A slider on a folding cart travels 233 mm along an upright steel rod each time the cart is opened or folded. This part carries it on the rod. Two are used on a cart, 60,000 a year. Datum: the rod's axis, at the height of the fixing screws.

- Rod: round, 7 mm, powder coated. It stops being round 14.6 mm above the datum.
- Slider plate: a flat face parallel to the rod, 5 mm from its axis.
- Fixing: two M4 screws square to the plate, 8.5 mm to each side of the axis.
- Folded, the braces come within 16 mm of the axis on each side.
- Load: up to 50 N along the rod, at worst from one brace only, pinned 22 mm off the axis and 30 mm above the datum. The brace leans 32° from the rod with the cart open and 3° folded, so it pushes sideways too.
- No grease; rain and dust; 1,000 folds.
- It must go on round the rod, since the rod's ends are wider.

The rod's ends are too wide for a closed sleeve, so the guide is split along the rod's axis into two equal halves, and one mould makes both. Acetal slides on the coated rod without grease.

The 24 mm length is meant to keep it from jamming, but it is too short near the open end. There the line of one brace's push passes 22 + 30 × tan 32° = 41 mm off the axis at the height of the screws, and the guide sticks if friction exceeds 24 / (2 × 41) = 0.29. Dry acetal has about 0.2 to 0.35. Folded, the lever is 23 mm and the limit 0.52. Before the mould is made, the guide must grow to 48 mm, with all the added length at its lower end, where the rod is round for over 190 mm below the screws even when folded. Its middle then lies 12 mm lower, the lever is 22 + 42 × tan 32° = 48 mm, and the limit rises to 48 / (2 × 48) = 0.50. The top stays where it is, 2.6 mm below the end of the round part. The half-bore is 7.5 mm in diameter, 0.25 mm clear of the bare rod all round, or about 0.19 mm once the rod is coated.

Each half is 5 mm thick, which fills the space between axis and plate, and 26 mm wide, clear of the braces. Four pockets, 3 mm deep, open on the joint face and bring the walls round them to between 2 and 2.4 mm. Bore, pockets and the 4.3 mm screw holes all release in a straight pull, and the outside has 1 degree of draft.

The model, in CadQuery:

```python
"""Slider guide. One half; the face that meets the other lies on z = 0."""

import cadquery as cq

GUIDE_W = 26
GUIDE_L = 24
GUIDE_T = 5
GUIDE_BORE = 7.5
GUIDE_WALL, POCKET, DRAFT = 2, (5, 5.5), 1
SCREW_X = 8.5
SCREW_HOLE = 4.3

outline = cq.Sketch().rect(GUIDE_W, GUIDE_L).vertices().fillet(GUIDE_WALL)
guide = cq.Workplane("XY").placeSketch(outline).extrude(GUIDE_T, taper=DRAFT)

pockets = (
    cq.Workplane("XY")
    .rarray(2 * SCREW_X, GUIDE_L - 2 * GUIDE_WALL - POCKET[1], 2, 2)
    .rect(*POCKET)
    .extrude(GUIDE_T - GUIDE_WALL)
    .edges("|Z")
    .fillet(GUIDE_WALL / 2)
)
bore = cq.Workplane("XZ").circle(GUIDE_BORE / 2).extrude(GUIDE_L, both=True)

result = (
    guide.cut(pockets)
    .cut(bore)
    .faces(">Z")
    .workplane(origin=(0, 0, 0))
    .pushPoints([(-SCREW_X, 0), (SCREW_X, 0)])
    .hole(SCREW_HOLE)
)
```
